Closing a pluggable optical module on its label side, this shell also clamps the parts inside. Distances run from the module's tip, heights from the opposite, heat sink face. It seats on the other shell at 5.5 mm and may rise to 8.5 mm inside the host's cage, higher from 57 mm on. M2 x 7 screws with 3.5 mm, 90° heads stand at ±7.1 mm, 9.4 and 61.0 mm along. A soft conductive bead, 0.5 mm wide and 0.65 mm high, runs along each side on a shelf at 4.75 mm and must be squeezed by 15 to 30%. The board's upper face lies at 6.25 mm, and two optical boxes reach 7.2 mm. Their LC receptacles lie at ±3.125 mm on the level of the seam, with 3.2 mm necks, 4.6 mm gaskets and 2.9 mm sleeves; the ports, 4.69 mm square, run from 66.5 to 77.3 mm. A release slider of 0.4 mm strip moves 2.4 mm along both sides. Under this shell its arms reach 7.15 mm, and their lugs, 34.8 to 36.6 mm along, reach 7.6 mm. Its two return springs, 2 mm wide, lie at ±7.5 mm from 66.2 mm on, with their axes at 6.2 mm. Cage flaps pull on both shells' side shoulders at 33.8 mm, 125 N in all. A label 13.6 x 25.6 x 0.1 mm must lie below the surface. We need 50,000 a year, for 0 to 70 °C.

Shoulders, seats and a thin lid in one piece call for a casting. I use zinc, cast in a two-part die and nickel plated, with the screw holes and countersinks cored so that nothing needs drilling.

The lid is 0.9 mm thick, or 0.7 mm under its two sunk panels, and leaves 0.4 mm over the optical boxes for a thin thermal pad. The larger panel takes the label and keeps it 0.1 mm below the face.

A tongue 0.6 mm wide reaches 0.25 mm below the seam and presses the bead from 0.65 to 0.5 mm, or 23%. Inside it, narrow ledges hold down the board's edges.

The countersinks are 3.8 mm wide, so the heads sit 0.05 mm under the surface. Round the front screws the nose is recessed by 0.4 mm; this lets the same 7 mm screw reach about 2.85 mm into the other shell.

The model, in FreeCAD:

```python
"""Cover shell."""

from math import cos, radians, tan

import FreeCAD as App
import Part
from FreeCAD import Vector

WIDTH, HEIGHT = 18.35, 8.5
SIDE = WIDTH / 2
SINK_Z = 2.0  # heat sink face
LABEL_Z = SINK_Z + HEIGHT
SEAM_Z, NOSE_Z = 7.5, 12.1
WALL_Y, NOSE_Y, COVER_END, FRONT_Y = 7.3, 57.0, 71.3, 77.3
STOP_Y = 4.2
SHOULDER_Y, SHOULDER_BREAK = STOP_Y + 29.6, 0.2  # latch shoulders; a lifted flap rides over their broken edge
TONGUE_X, TONGUE_Z = 6.9, 9.8
PANELS, PANEL_X, PANEL_DEEP, PANEL_R = ((13.3, 23.2), (24.9, 51.1)), 8.1, 0.2, 1.1
OUTER_DRAFT = 0.5
CORE_DRAFT = 2.5
EDGE_R = 0.2
ROOM_R = 0.7
FLOOR_R = 0.4
PLAY = 0.1
SCREW_L = 7.0
CLEAR_D = 2.2
SINK_D = 3.8
SCREW_X, REAR_SCREW_Y, FRONT_SCREW_Y = 7.1, 9.4, 61.0
BOSS = 1.7
SPOT_W, SPOT_Z = 6.3, 11.7  # recess round each front screw
BOSS_X = SCREW_X - BOSS
STRIP = 0.4
TRAVEL = 2.4
SLIDE_PLAY = 0.15
GROOVE_X, POCKET_X, GROOVE_Z = 8.65, 7.7, (3.5, 9.3)
RAMP_Y = (37.6, 40.2)
CAM_SLOPE = tan(radians(25))
LUG_Y, LUG_Z = (34.8, 36.6), (2.8, 9.6)  # the lower lugs end the stroke; both keep the arms from splaying
SPRING_D = 2.0
SPRING_X, SPRING_Z = 7.5, GROOVE_Z[1] - PLAY - SPRING_D / 2
SPRING_PLAY = 0.3  # between a spring and the cover
PORT_X = 6.25 / 2
PORT = 4.69
PORT_DEEP = 10.8
MOUTH = 0.3
PORT_Y = FRONT_Y - PORT_DEEP
BLOCK_X = SPRING_X - SPRING_D / 2 - PLAY
SLEEVE_D = 2.9
NECK_D = 3.2
FLANGE_Y = (64.0, 65.0)
CRADLE_Y = 63.0
BULKHEAD_Y = 65.65
GASKET_D = 4.6
CARD_W, CARD_T, CARD_Y, BEVEL = 16.4, 1.0, STOP_Y - 2.5, 0.3
CARD_Z = LABEL_Z - 2.25  # its face on the label side
BOARD_Z = CARD_Z - CARD_T
SEAM_X, SEAM_Y, JOG_Y = (8.1, 6.65), (REAR_SCREW_Y + BOSS, FRONT_SCREW_Y - BOSS), 28.2
LAP_W = 0.6
WALL = 0.8
CEILING_Z = 9.6
ROOM_X = CARD_W / 2 + 0.15
LEDGE_X = 7.05
COVER_LEDGE_X = LEDGE_X + 2 * PLAY  # the cover's ledges stand off the board's pads
TRACK_ROOM = 0.3  # the rear wall stands off the board's tracks
LEFT_RIGHT = (-1, 1)
PORTS = [s * PORT_X for s in LEFT_RIGHT]
SCREWS = [(s * SCREW_X, y, z) for y, z in ((REAR_SCREW_Y, LABEL_Z), (FRONT_SCREW_Y, SPOT_Z)) for s in LEFT_RIGHT]


def both_sides(half):
    """The whole outline of a half that runs along +y."""
    return half + [(-x, y) for x, y in reversed(half)]


def rectangle(x, y):
    """Corners from x[0] to x[1] (or to each side of the middle) and y[0] to y[1]."""
    x0, x1 = x if isinstance(x, tuple) else (-x, x)
    return [(x1, y[0]), (x1, y[1]), (x0, y[1]), (x0, y[0])]


def ring(outline, z, r=0, inset=0):
    """Wire at z along a counterclockwise outline with corners r, moved inward by inset."""
    corners = []
    for before, point, after in zip(outline[-1:] + outline[:-1], outline, outline[1:] + outline[:1]):
        p = Vector(point[0], point[1], z)
        u = (p - Vector(before[0], before[1], z)).normalize()
        v = (Vector(after[0], after[1], z) - p).normalize()
        inward = Vector(-u.y - v.y, u.x + v.x, 0).normalize()
        half = u.getAngle(v) / 2
        p = p + inward * (inset / cos(half))
        if r:
            turn = 1 if u.cross(v).z > 0 else -1  # -1 at a reentrant corner
            radius = r - turn * inset
            reach = radius * tan(half)
            middle = p + inward * (turn * radius * (1 / cos(half) - 1))
            corners.append((p - u * reach, middle, p + v * reach))
        else:
            corners.append((p,))
    edges = []
    for corner, following in zip(corners, corners[1:] + corners[:1]):
        if r:
            edges.append(Part.Arc(*corner).toShape())
        edges.append(Part.LineSegment(corner[-1], following[0]).toShape())
    return Part.Wire(edges)


def prism(outline, z0, z1, taper=0, r=0, twin=False):
    """An outline with corners r, extruded from z0 to z1, narrowing by taper; twin repeats it on the other side."""
    if taper:
        inset = abs(z1 - z0) * tan(radians(taper))
        body = Part.makeLoft([ring(outline, z0, r), ring(outline, z1, r, inset)], True, True)
    else:
        body = Part.Face(ring(outline, z0, r)).extrude(Vector(0, 0, z1 - z0))
    return body.fuse(body.mirror(Vector(0, 0, 0), Vector(1, 0, 0))) if twin else body


def profile(outline, x):
    """A side view, in y and z, extruded by x to each side of the middle."""
    points = [Vector(-x, y, z) for y, z in outline]
    return Part.Face(Part.makePolygon(points + points[:1])).extrude(Vector(2 * x, 0, 0))


def rod(d, y, xs, z):
    """Cylinders along y."""
    return Part.makeCompound([Part.makeCylinder(d / 2, y[1] - y[0], Vector(x, y[0], z), Vector(0, 1, 0)) for x in xs])


def wall_plans(start, end):
    """Outside of the walls, in overlapping convex stretches: full width, latch pocket, then the groove for the slider's arm."""
    return [
        both_sides([(SIDE, start), (SIDE, SHOULDER_Y - SHOULDER_BREAK / CAM_SLOPE), (SIDE - SHOULDER_BREAK, SHOULDER_Y)]),
        rectangle(POCKET_X, (SHOULDER_Y - 1, RAMP_Y[1] + TRAVEL)),
        both_sides([(2 * POCKET_X - GROOVE_X, 2 * RAMP_Y[0] - RAMP_Y[1] + TRAVEL), (GROOVE_X, RAMP_Y[1] + TRAVEL), (GROOVE_X, end)]),
    ]


def seam(out, start=SEAM_Y[0], end=SEAM_Y[1]):
    """The seam's line on one side, moved outward by out; it steps in at 45 degrees ahead of the latch pocket."""
    (rear, front), jog = SEAM_X, JOG_Y + out * tan(radians(22.5))
    return [(rear + out, start), (rear + out, jog), (front + out, jog + rear - front), (front + out, end)]


def inner_wall():
    """Inside of one wall, from the rear boss to the cradles."""
    return [(BOSS_X, SEAM_Y[0]), *seam(-LAP_W / 2), (BOSS_X, SEAM_Y[1] + 1), (BOSS_X, CRADLE_Y)]


def room_plan(ledge_x):
    """The room beyond the ledges that carry the board's edges."""
    boss, _, (x, y), *front = inner_wall()
    return both_sides([(BOSS_X, WALL_Y + WALL), boss, (ledge_x, SEAM_Y[0]), (ledge_x, y + x - ledge_x), *front])


rim = GROOVE_Z[1]

# lid with its tongue, and the nose
lid = profile(
    [(WALL_Y, rim), (COVER_END, rim), (COVER_END, NOSE_Z), (NOSE_Y, NOSE_Z), (NOSE_Y, LABEL_Z), (WALL_Y, LABEL_Z)], SIDE
)
lid = lid.makeFillet(EDGE_R, [e for e in lid.Edges if e.BoundBox.YLength > 1 and e.CenterOfMass.z > rim + 0.1])
tongue = prism(rectangle(TONGUE_X, (CARD_Y, WALL_Y)), TONGUE_Z, LABEL_Z)
tongue = tongue.makeChamfer(
    BEVEL, [e for e in tongue.Edges if e.CenterOfMass.y < CARD_Y + 0.01 and e.CenterOfMass.z > LABEL_Z - 0.01]
)
cover = lid.fuse(tongue).removeSplitter()
for panel in PANELS:
    cover = cover.cut(prism(rectangle(PANEL_X, panel), LABEL_Z, LABEL_Z - PANEL_DEEP, 45, PANEL_R))
for s in LEFT_RIGHT:
    near, far = FRONT_SCREW_Y - SPOT_W / 2, FRONT_SCREW_Y + SPOT_W / 2
    start, end = Vector(s * SCREW_X, near, SPOT_Z), Vector(s * SCREW_X, far, SPOT_Z)
    arc = Part.Arc(start, Vector(s * (SCREW_X - SPOT_W / 2), FRONT_SCREW_Y, SPOT_Z), end).toShape()
    sides = Part.makePolygon([end, Vector(s * WIDTH, far, SPOT_Z), Vector(s * WIDTH, near, SPOT_Z), start])
    spot = Part.Face(Part.Wire([arc, *sides.Edges])).extrude(Vector(0, 0, NOSE_Z))
    cover = cover.cut(spot)

# walls, open where the spring fingers stand
for plan in wall_plans(WALL_Y, PORT_Y - PLAY):
    cover = cover.fuse(prism(plan, rim, SEAM_Z, OUTER_DRAFT)).removeSplitter()
cover = cover.cut(prism(rectangle((BLOCK_X, WIDTH), (BULKHEAD_Y, PORT_Y)), SEAM_Z, rim, twin=True))
cover = cover.cut(
    prism(rectangle((BLOCK_X, SPRING_X + SPRING_D / 2), (BULKHEAD_Y, FRONT_Y)), rim, SPRING_Z + SPRING_D / 2 + SPRING_PLAY, CORE_DRAFT, twin=True)
)  # roofs of the springs' pockets

# inside: the seam's tongue, the room, and the roof of the ports with its lead-in
cover = cover.fuse(prism(both_sides(seam(LAP_W / 2, SEAM_Y[0] + PLAY, SEAM_Y[1] - PLAY)), SEAM_Z, BOARD_Z, r=EDGE_R))
cover = cover.removeSplitter()
room = prism(room_plan(COVER_LEDGE_X), CARD_Z, CEILING_Z, CORE_DRAFT, ROOM_R)
room = room.makeFillet(FLOOR_R, [e for e in room.Edges if e.CenterOfMass.z > CEILING_Z - 0.01])
cover = cover.cut(room)
roof = SEAM_Z + PORT / 2
ports = profile(
    [(PORT_Y - PLAY, rim), (COVER_END, rim), (COVER_END, roof + MOUTH), (COVER_END - 2 * MOUTH, roof), (PORT_Y - PLAY, roof)],
    PORT_X + PORT / 2,
)
cover = cover.cut(ports)

# the board's seat, the slots of the lugs, and the cradles of the receptacles
seat = [(ROOM_X, 0), (ROOM_X, REAR_SCREW_Y - BOSS), (BOSS_X, REAR_SCREW_Y - BOSS), *inner_wall()]
lug_slot = rectangle((POCKET_X, POCKET_X + STRIP + SLIDE_PLAY), (LUG_Y[0] - 2 * PLAY, LUG_Y[1] + TRAVEL + 2 * PLAY))
cover = (
    cover.cut(prism(both_sides(seat), BOARD_Z, CARD_Z, r=ROOM_R))
    .cut(prism(rectangle(BOSS_X - PLAY, (WALL_Y - 1, REAR_SCREW_Y)), SEAM_Z, CARD_Z + TRACK_ROOM))
    .cut(prism(lug_slot, rim, LUG_Z[1] + SLIDE_PLAY, twin=True))
    .cut(rod(NECK_D + 3 * PLAY, (CRADLE_Y - 1, FLANGE_Y[0]), PORTS, SEAM_Z - PLAY))
    .cut(rod(GASKET_D + 4 * PLAY, (FLANGE_Y[0] - 2 * PLAY, BULKHEAD_Y), PORTS, SEAM_Z))
    .cut(rod(SLEEVE_D + 3 * PLAY, (BULKHEAD_Y, PORT_Y + PLAY), PORTS, SEAM_Z - PLAY))
)

down = Vector(0, 0, -1)
for screw in SCREWS:
    cover = cover.cut(Part.makeCylinder(CLEAR_D / 2, SCREW_L, Vector(*screw), down))
    cover = cover.cut(Part.makeCone(SINK_D / 2, 0, SINK_D / 2, Vector(*screw), down))

result = cover.removeSplitter()
Part.show(result)
```
